Propeller for one side of a two-thruster pool robot.

- To drive ahead it turns anticlockwise, seen from astern. It also has to work in reverse.
- Motor: 0.02 N·m rated, 0.04 N·m peak, up to 1,500 rpm. About 2 N of thrust is wanted at that speed.
- Shaft (z = 0 at the open rear end of the motor's housing, to which the end cover adds 2.5 mm; z points aft): 4 mm with a flat from z = 6.9 mm on, 3.5 mm across, ending at z = 19 mm, with an M2 thread in its end.
- It runs in a ring of 58.8 mm bore or more. Spokes end at z = 5.5 mm ahead of it, and a finger grid starts at z = 25 mm behind it. The fixing screw's head is 1.6 mm high and must clear the grid by 2 mm.
- Chlorinated or salt water, leaf stems and sand.
- An owner should be able to replace it with a screwdriver.

Annual need: 20,000.

Thin twisted blades in large numbers call for moulding. PP with 30 % glass is stiff enough and takes up hardly any water.

The diameter is 56 mm, which leaves at least 1.4 mm to the ring. The blades have a constant pitch of about 48 mm and lean for anticlockwise drive. At 1,500 rpm that is 1.2 m/s of advance, for an estimated 2 N at 15 mN·m, within the motor's rating. The blades are flat in section, not cambered, so they also push in reverse.

Each of the three blades covers 70° seen along the shaft. The 50° gaps mean that none hides another, so a two-part mould opens straight along the axis. Measured along the shaft, the blades thin from about 3 mm at the root to 1.4 mm at the tip, and their tip corners are rounded by 7 mm.

The hub is 11 mm across, from z = 7 to 21. Its socket copies the flat with 0.04 mm of play at the blind end, which the draft of 0.55° widens to 0.27 mm at the mouth. The flat therefore bears mainly near the shaft's end: at peak torque it would see about 6 MPa over the full 12 mm, but 23 MPa if only 3 mm bear, still about a third of what the material stands. One M2 screw through the 2 mm end wall holds it, and its head ends 2.4 mm short of the grid. The screw needs a drop of low-strength thread locker, because driving in reverse can work it loose. A spare propeller must come with a new screw that has a nylon locking patch on its thread, so that an owner needs only the screwdriver.

The model, in build123d:

```python
"""Left propeller."""

import math
from build123d import *

DRAFT, LEAST_DRAFT = 0.7, 0.55
SIDES = (1, -1)
PROP_D, PROP_HUB, PROP_Z, BLADES, BLADE_SPAN, PROP_SHAFT = 56, 11, (7, 21), 3, 35, (4, 3.5, 19)


def slope(angle):
    return math.tan(math.radians(angle))


def posts(places, d, start, end, angle=DRAFT, on=Plane.XY):
    """Round bosses or core pins, d across at height start, narrowing on the way to end."""
    high, way = abs(end - start), on.z_dir * math.copysign(1, end - start)
    feet = [Plane(on.from_local_coords((x, y, start)), z_dir=way) for x, y in places]
    return [Solid.make_cone(d / 2, d / 2 - high * slope(angle), high, foot) if angle else Solid.make_cylinder(d / 2, high, foot) for foot in feet]


def holes(places, d, start, end, on=Plane.XY):
    return posts(places, d, start, end, 0, on)


def d_section(d, flat):
    """A shaft's section with its flat toward +y."""
    with BuildSketch() as section:
        Circle(d / 2)
        with Locations((0, flat)):
            Rectangle(d, d, mode=Mode.SUBTRACT)
    return section.sketch


def blade(hand, under=False):
    """One twisted blade along +x, or all that lies ahead of it."""
    middle, rise = sum(PROP_Z) / 2, (PROP_Z[1] - PROP_Z[0]) / 2 - 1.7
    tip, spread = PROP_D / 2, slope(BLADE_SPAN)
    with BuildPart() as vane:
        for r, thick in ((PROP_HUB / 2 - 2, 3), (tip + 1, 1.3)):
            with BuildSketch(Plane.YZ.offset(r)):
                ends = [(s * 1.2 * r * spread, middle + hand * s * 1.2 * rise) for s in SIDES]
                lower = [(y, PROP_Z[0] - 3 if under else z - thick / 2) for y, z in ends]
                upper = [(y, z + (0 if under else thick / 2)) for y, z in ends]
                Polygon(lower[1], lower[0], upper[0], upper[1], align=None)
        loft(ruled=True)
        with BuildSketch() as plan:
            root = PROP_HUB / 2 - 1.5
            Polygon((root, -root * spread), (tip + 2, -(tip + 2) * spread), (tip + 2, (tip + 2) * spread), (root, root * spread), align=None)
            Circle(tip, mode=Mode.INTERSECT)
            fillet(plan.vertices().filter_by(lambda v: v.X > PROP_HUB and abs(v.Y) > 1), 7)
        extrude(amount=2 * PROP_Z[1], mode=Mode.INTERSECT)
    return vane.part


def shaft_socket():
    """A propeller's seat on the flatted shaft, and the hole for its screw."""
    shaft, flat, end = PROP_SHAFT
    with BuildPart() as socket:
        with BuildSketch(Plane.XY.offset(end)):
            add(d_section(shaft + 0.04, flat + 0.04))
        extrude(amount=PROP_Z[0] - end, taper=-LEAST_DRAFT)
        add(holes([(0, 0)], 2.2, end - 1, PROP_Z[1]))
    return socket.part


hand = -1

with BuildPart() as gusset:  # under a blade the hub's draft runs the other way
    add(posts([(0, 0)], PROP_HUB + 0.1, *PROP_Z, -DRAFT))
    add(blade(hand, True), mode=Mode.INTERSECT)
with BuildPart() as screw:
    add(posts([(0, 0)], PROP_HUB, *PROP_Z))
    with PolarLocations(0, BLADES):
        add(blade(hand))
        add(gusset.part)
    add(shaft_socket(), mode=Mode.SUBTRACT)

result = screw.part
```
